A glossy black trim ring is wanted between two white covers of a round robot, to hide their joint and centre the upper one. The lower cover ends in a ledge at radius 243.4 to 245 mm, from which a thin edge rises 3 mm inside, 243.4 mm in outer radius at its foot and 243 mm at its top, with a 10.2 mm notch at the back. The upper cover is formed sheet, 3 mm thick, and its trimmed edge hangs 13.2 mm above the ledge with an inner radius of 241 mm; it has its own screws and puts no weight on the ring. Wiped daily with disinfectant. 800 a year.

Two lips and a shoulder on a ring 490 mm across need a repeatable section all the way round, so it is injection moulded in black ABS.

The visible face is 12 mm high. It ends 1.2 mm under the upper cover's trimmed edge, so an uneven cut shows as an even shadow line and not as a clash.

Below, a lip 1.2 mm thick drops over the lower cover's edge and stands on its ledge, flush with the skin. It has about 0.4 mm of play. A gap of 0.3 mm over the edge leaves room for adhesive.

Above, a spigot rises 6 mm and reaches 4.8 mm into the upper cover. It is about 0.5 mm smaller in radius and narrows upward, so the cover finds its centre as it comes down. The gates sit on this spigot's top, where no one sees their marks.

A 10 mm lug at the back enters the notch and fixes the ring's angle.

CAD program (build123d, mm):

```python
"""Band. z = 0 is the floor under the robot, and the lower cover's ledge is at z = 359; the back is toward +y."""

from build123d import *

WALL = 3
BAND_Z, BODY_Z, LAP, BAND_R = 359, 371, 3, 245
BAND_TOP = BODY_Z + 6  # of the spigot that centres the upper cover
BAND = [(BAND_R - 1.2, BAND_Z), (BAND_R, BAND_Z), (BAND_R - 0.2, BODY_Z), (240.6, BODY_Z), (240.1, BAND_TOP), (237.7, BAND_TOP),
        (238, BODY_Z - WALL), (241.6, BODY_Z - WALL), (241.9, BAND_Z + LAP + 0.3), (BAND_R - 1.5, BAND_Z + LAP + 0.3)]
BAND_KEY = 10  # a lug at the back of the band, in the lower cover's notch


def outline(corners, plane=Plane.XZ):
    """A closed figure; a third number rounds that corner."""
    with BuildSketch(plane) as figure:
        Polygon(*[corner[:2] for corner in corners], align=None)
        for x, z, *radius in corners:
            if radius and radius[0] > 0:
                fillet(figure.vertices().sort_by_distance((x, z, 0))[0], radius[0])
    return figure.sketch


def level(z):
    return Plane.XY.offset(z)


with BuildPart() as band:
    revolve(outline(BAND), Axis.Z)
    with BuildSketch(level(BAND_Z + LAP + 0.4)):
        with Locations((0, BAND_R - 2)):
            Rectangle(BAND_KEY, 2)
    extrude(amount=-LAP, taper=2)

result = band.part
```
